- The fixed friction face of a spring-applied motor brake. A spinning disc is pressed against it to hold the shaft.
- Datum: its friction face at 0; forward is away from the disc.
- Disc: lining from 30 to 39 mm diameter, pressed on with 52 N. A 25 mm boss on the disc reaches 2.2 mm forward past the datum and turns.
- Support: three spacers, 4.5 mm across, touch the datum face on a 44.3 mm circle, 120° apart. M2.5 screws with heads 1.5 mm high pass through from the front.
- A circuit board lies 4.4 mm forward of the datum. The housing's bore is 52.8 mm.
- Holding torque 0.48 N m, shared with the opposite face; up to 125 °C, dry.
- The brake's air gap is only 0.15 mm, so flatness counts.
- One per motor, 6,000 a year.

The part is a flat ring that must stay flat under 52 N at three supports. Stamping from DC01 gives the ring and its holes. Both faces are then ground, and nickel keeps rust off the friction face.

The thickness is 1.8 mm. Taken as a straight beam of 38 mm between two screws, an 11.2 mm wide ring bends by about 0.01 mm, small against the 0.15 mm gap. With the 1.5 mm screw heads it still leaves 1.1 mm to the circuit board.

The 28 mm bore clears the disc's boss by 1.5 mm and lies inside the lining's 30 mm edge, so the whole lining bears. The outside is 50.4 mm, which supports each spacer over its full end and clears the housing by 1.2 mm. Three 2.7 mm holes take the screws.

The model, in CadQuery:

```python
"""Brake plate."""

import math
import cadquery as cq

BRAKE_CIRCLE = 44.3
PLATE_T = 1.8
PLATE_D = 50.4
PLATE_BORE = 28
SMALL_HOLE = 2.7
SPACER_ANGLES = (90, 210, 330)


def polar(radius, degrees):
    return radius * math.cos(math.radians(degrees)), radius * math.sin(math.radians(degrees))


def on_circle(diameter, angles):
    return [polar(diameter / 2, a) for a in angles]


SPACER_PLACES = on_circle(BRAKE_CIRCLE, SPACER_ANGLES)


def ring(outside, inside, length):
    return cq.Workplane("XY").circle(outside / 2).circle(inside / 2).extrude(length)


plate = (
    ring(PLATE_D, PLATE_BORE, PLATE_T)
    .faces(">Z")
    .workplane(origin=(0, 0, PLATE_T))
    .pushPoints(SPACER_PLACES)
    .hole(SMALL_HOLE)
)

result = plate
```
